Design the last gear of a servo together with its output shaft. Datum: underside of the lower bearing, z up on the shaft axis.

- Both bearings are 6 × 10 × 3 mm. The lower, z = 0 to 3, has its inner ring fixed on a post; the upper, z = 9.3 to 12.3, has its outer ring fixed.
- The driving pinion, 10.5 mm away, has 10 teeth, module 0.5, shift +0.45, z = 1.85 to 6.55. The ratio is 3.2.
- Above the pinion a 13.85 mm wheel turns on the same axis, z = 6.55 to 8.95.
- Fixed stops reach in to radius 5.1, from z = 6.45 up, and must catch the gear at ±95°.
- Beside the teeth the cover's walls stand at radius 8.6 and its corner blocks at 8.5.
- An O-ring in the cover, 6 × 0.7 mm, seals on the shaft at z = 12.5 to 13.2.
- An acetal sensor coupling, 5.4 × 3.7 mm (R0.9) and 2.2 mm high, sits at z = 3.2 to 5.4; the sensor's shaft ends at z = 5.3 and must take no thrust.
- Horn: 25-tooth spline, 5.92 mm, z = 13.6 to 17.9, M3 screw.

Stall is 2.35 N·m at 7.4 V and 2.6 N·m at 8.4 V, the highest supply. 30,000 a year.

Spline, stop lug and an oblong pocket are slow to cut but easy to mould, so the blank is moulded in steel powder. The 32 teeth are then hobbed, the gear is cased, and the bearing seats are ground.

At stall on 8.4 V the mesh carries 2.6 N·m / 8 mm = 325 N, spread over a 4.3 mm face. At the spline's root, with the M3 hole inside, torsion is about 99 MPa.

A 12 mm skirt takes the lower bearing's outer ring, and a 5.99 mm journal enters the upper one. Both are slip fits with 0.01 mm of play, and the hub stops 0.15 mm short of the upper ring, so closing the cover does not load the bearings endwise.

The hub is 6.8 mm across, which clears the neighbouring wheel by 0.18 mm. The lug is 2.4 mm wide, runs out to radius 7 and meets the stops face to face. A 0.4 mm recess above the coupling leaves 0.5 mm over the sensor's shaft.

The part in CadQuery (millimetres):

```python
"""Output gear. z = 0 is the underside of the lower bearing; the constants that end in _Z count from the joint of case and cover, 1.9 mm lower."""

import math
import cadquery as cq

DRAFT = 0.5
WHEEL_4 = (0.5, 32, -0.45)
PRESSURE_ANGLE, TIP_CUT = 20, 0.1  # the pinions' tips are shortened by a tenth of the module, which leaves them a land
BACKLASH = {0.3: 0.03, 0.4: 0.02, 0.5: 0.015}  # off each gear, by module: least where it counts most at the horn
PRESS = 0.03
LEAD_IN = 0.15
PINION_3_Z = 3.75
SPLINE_TEETH, SPLINE_D, SPLINE_ROOT_D, SPLINE_LAND = 25, 5.92, 5.3, 0.14  # 25T servo horn spline
SPLINE_Z, TIP_Z, TIP_CHAMFER, SPLINE_TAPER = 15.5, 19.8, 0.75, 0.03
HORN_THREAD, HORN_THREAD_DEPTH, HORN_DRILL_DEPTH = 3, 6.5, 8  # M3 horn screw
WHEEL_4_T, HUB_D, SKIRT_D = 4.3, 6.8, 12
BEARING_BORE, BEARING_D, BEARING_W = 6, 10, 3  # MR106ZZ
BEARING_SLIP, OUTPUT_FLOAT = 0.01, 0.15  # one ring of each bearing is pressed, on the post or in the cover; the gear is a slip fit on the other
POCKET_D, JOURNAL_D = BEARING_D + BEARING_SLIP, BEARING_BORE - BEARING_SLIP
LOWER_BEARING_Z, UPPER_BEARING_Z, RELIEF_D, RELIEF = 1.9, 11.2, 8.8, 0.2
HUB_Z = UPPER_BEARING_Z - OUTPUT_FLOAT
COUPLING_L, COUPLING_W, COUPLING_R, COUPLING_Z = 5.4, 3.7, 0.9, 7.3  # drives the potentiometer
SLOT_L = 3.6
HUB_CORE_D, HUB_CORE_L = 1.6, 2.8
RECESS_W, RECESS_DEPTH = 2.2, 0.4  # over the potentiometer's shaft, which takes no thrust
LUG_R, LUG_W, LUG_Z = 7, 2.4, 10.85  # the lug that meets the end stops


def level(z):
    return cq.Workplane("XY", origin=(0, 0, z))


def polar(r, degrees):
    return r * math.cos(math.radians(degrees)), r * math.sin(math.radians(degrees))


def tip_d(gear):
    module, teeth, shift = gear
    return module * (teeth + 2 + 2 * shift - (2 * TIP_CUT if shift > 0 else 0))


def root_d(gear):
    module, teeth, shift = gear
    return module * (teeth - 2.5 + 2 * shift)


def toothed(gear, z):
    """Involute teeth with round roots; the first tooth points along +x."""
    module, teeth, shift = gear
    involute = lambda a: math.tan(a) - a
    alpha = math.radians(PRESSURE_ANGLE)
    base, root, tip = module * teeth / 2 * math.cos(alpha), root_d(gear) / 2, tip_d(gear) / 2
    on_pitch = (math.pi / 2 + 2 * shift * math.tan(alpha) - BACKLASH[module] / module) / teeth + involute(alpha)
    half = lambda r: math.degrees(on_pitch - involute(math.acos(min(base / r, 1))))
    foot = root + module / 4
    radii, pitch = [foot + (tip - foot) * k / 4 for k in range(5)], 360 / teeth
    outline = level(z).moveTo(*polar(foot, -half(foot)))
    for k in range(teeth):
        mid = k * pitch
        outline = (
            outline
            .spline([polar(r, mid - half(r)) for r in radii[1:]], includeCurrent=True)
            .threePointArc(polar(tip, mid), polar(tip, mid + half(tip)))
            .spline([polar(r, mid + half(r)) for r in reversed(radii[:-1])], includeCurrent=True)
            .threePointArc(polar(root, mid + pitch / 2), polar(foot, mid + pitch - half(foot)))
        )
    return outline.close()


def on_output(height):
    """Turns a height above the joint of case and cover into one above the lower bearing's underside."""
    return height - LOWER_BEARING_Z


def spline_grooves():
    """The gaps between the spline's straight-sided teeth, with a little draft."""
    pitch, half = 360 / SPLINE_TEETH, math.degrees(SPLINE_LAND / SPLINE_D)
    sections = []
    for z, less in ((SPLINE_Z, 0), (TIP_Z, SPLINE_TAPER)):
        tip, root = SPLINE_D / 2 - less, SPLINE_ROOT_D / 2 - less
        tooth = [(tip, -half), (tip, half), (root, pitch / 2 - half), (root, pitch / 2 + half)]
        points = [cq.Vector(*polar(r, k * pitch + angle - 90), on_output(z)) for k in range(SPLINE_TEETH) for r, angle in tooth]
        sections.append(cq.Wire.makePolygon(points, close=True))
    core = cq.Solid.makeLoft(sections, True)
    return level(on_output(SPLINE_Z)).circle(SPLINE_D).extrude(TIP_Z - SPLINE_Z).cut(core)


def output_cores():
    """The pocket for the sensor coupling, the recess for the shaft's end, and the core that thins the hub above it."""
    floor = on_output(COUPLING_Z)
    coupling = cq.Sketch().rect(COUPLING_L - PRESS, COUPLING_W - PRESS).vertices().fillet(COUPLING_R)
    recess = cq.Sketch().rect(SLOT_L, RECESS_W).vertices().fillet(0.3)
    return (
        level(BEARING_W).placeSketch(coupling).extrude(floor - BEARING_W)
        .union(level(floor).placeSketch(recess).extrude(RECESS_DEPTH, taper=DRAFT))
        .union(cq.Workplane(obj=cq.Solid.makeCone(HUB_CORE_D / 2, HUB_CORE_D / 2 - 0.05, HUB_CORE_L, cq.Vector(0, 0, floor))))
    )


def stop_lug():
    """A rib that stands on the wheel, from the hub to just inside the roots of the teeth."""
    side = LUG_W / 2
    end = math.sqrt(LUG_R**2 - side**2)
    plan = (
        cq.Sketch()
        .segment((0, -side), (end, -side))
        .arc((end, -side), (LUG_R, 0), (end, side))
        .segment((end, side), (0, side))
        .close()
        .assemble()
        .vertices(">X")
        .fillet(0.2)
    )
    return level(on_output(PINION_3_Z + WHEEL_4_T)).placeSketch(plan).extrude(LUG_Z - PINION_3_Z - WHEEL_4_T, taper=DRAFT)


z, pocket, journal, tips = on_output, POCKET_D / 2, JOURNAL_D / 2, SPLINE_D / 2 + 0.01
low, high = z(PINION_3_Z), z(PINION_3_Z + WHEEL_4_T)
body = (
    cq.Workplane("XZ")
    .polyline([(0, BEARING_W + RELIEF), (RELIEF_D / 2, BEARING_W + RELIEF), (RELIEF_D / 2, BEARING_W), (pocket, BEARING_W), (pocket, LEAD_IN), (pocket + LEAD_IN, 0),
               (SKIRT_D / 2, 0), (SKIRT_D / 2, high), (HUB_D / 2, high), (HUB_D / 2, z(HUB_Z)), (journal, z(HUB_Z)), (journal, z(SPLINE_Z) - 0.2), (tips, z(SPLINE_Z)),
               (tips, z(TIP_Z) - TIP_CHAMFER), (tips - TIP_CHAMFER, z(TIP_Z)), (0, z(TIP_Z))])
    .close()
    .revolve(360, (0, 0, 0), (0, 1, 0))
)
wheel = toothed(WHEEL_4, low).moveTo(0, 0).circle(SKIRT_D / 2 - 0.5).extrude(WHEEL_4_T)

result = (
    body
    .union(wheel)
    .union(stop_lug())
    .cut(spline_grooves())
    .cut(output_cores())
    .faces(">Z").workplane(origin=(0, 0, 0))
    .cskHole(HORN_THREAD, HORN_THREAD + 0.2, 90, HORN_THREAD_DEPTH)
    .faces(">Z").workplane(origin=(0, 0, 0))
    .hole(HORN_THREAD - 0.5, HORN_DRILL_DEPTH)
)
```
